The top half of a drone gimbal's vibration mount: it hangs from two carriers and holds four soft rubber dampers, from which everything else is suspended. Datum is its middle.

The carriers have 26 mm wide feet lying across the plate, centred 27 mm ahead of and behind the datum, each with two 2.2 mm tapping screws 9 mm either side. The dampers sit 34 mm out sideways and 28 mm fore and aft. Each has an 8.4 mm neck, 1.5 mm long, and a 12 mm lip that must rest fully on the plate. A hard landing may pull 7 N on one front damper.

Below hangs a controller box, 51 x 37 mm, whose top swings level with this part or just above. It must never touch, and fingers must reach its plugs from above. A power lead gets tied to one side. Light, and not carbon, which we can't cut. 2,000 a year.

The damper's neck fixes the thickness at 1.5 mm, and the controller box turns the plate into a frame. I rout it from phenolic laminate, 81 x 69 mm overall.

The window is 56 x 47 mm. It leaves the box 2.5 mm to swing sideways and 5 mm fore and aft, and opens its plugs to a finger. The lead's tie is 1 mm thick and leaves only 1.5 mm on its side, so the drop test must also show that the box stays clear of it. What remains is a strip 8 mm wide in front and behind for the carriers, and 5.5 mm at the sides, where the lead's tie goes round.

Each damper has an 8.4 mm hole with 6.5 mm from its centre to the nearest outer edges, so the 12 mm lip rests on plate all round. Outer corners are rounded to 2.4 mm.

The front strip works hardest, at the carrier's outer screw. The pull bends it down, away from the foot, so the lever runs from the screw: 7 N at 25 mm gives 175 N mm. On the 5.6 mm left beside the screw's hole that is 83 MPa, against about 100. Local peaks at the hole come on top and can use up the rest. Before the plate is made, its front and rear edges must therefore run straight across, 34.5 mm from the middle instead of 31.5: that leaves 8.6 mm beside the hole, and 54 MPa. A drop test has to confirm it.

The part in build123d (millimetres):

```python
"""Upper damper plate. The origin is in its middle, on the underside; x is sideways."""

from build123d import *

PLATE_T = 1.5
CORNER_R = 1.2  # the outer corners have twice this radius
TAPPER_CLEAR = 2.4
CARRIER_Y = 27
CARRIER_SCREW_X = 9
DAMPER_AT = (34, 28)
DAMPER_NECK = 8.4
DAMPER_OUTLINE = [(33.5, 16), (40.5, 24), (40.5, 31), (37, 34.5), (29, 34.5), (25, 31.5)]
MOUNT_WINDOW = (56, 47)
COVER_R = 3


def across_x(points):
    """Half an outline and its mirror image in the x axis."""
    return points + [(x, -y) for x, y in reversed(points)]


def across_y(points):
    """Half an outline and its mirror image in the y axis."""
    return points + [(-x, y) for x, y in reversed(points)]


def fourfold(*points):
    """The points and their mirror images in both axes."""
    return [q for x, y in points for q in dict.fromkeys([(x, y), (-x, y), (-x, -y), (x, -y)])]


def rounded(points, radius=CORNER_R):
    with BuildSketch() as outline:
        Polygon(*points, align=None)
        fillet(outline.vertices(), radius)
    return outline.sketch


CARRIER_SCREWS = fourfold((CARRIER_SCREW_X, CARRIER_Y))


def damper_plate_sketch():
    with BuildSketch() as plate:
        add(rounded(across_x(across_y(DAMPER_OUTLINE)), 2 * CORNER_R))
        with Locations(*fourfold(DAMPER_AT)):
            Circle(DAMPER_NECK / 2, mode=Mode.SUBTRACT)
    return plate.sketch


with BuildPart() as plate:
    with BuildSketch():
        add(damper_plate_sketch())
        RectangleRounded(*MOUNT_WINDOW, COVER_R, mode=Mode.SUBTRACT)
    extrude(amount=PLATE_T)
    with Locations(*CARRIER_SCREWS):
        Hole(TAPPER_CLEAR / 2)

result = plate.part
```
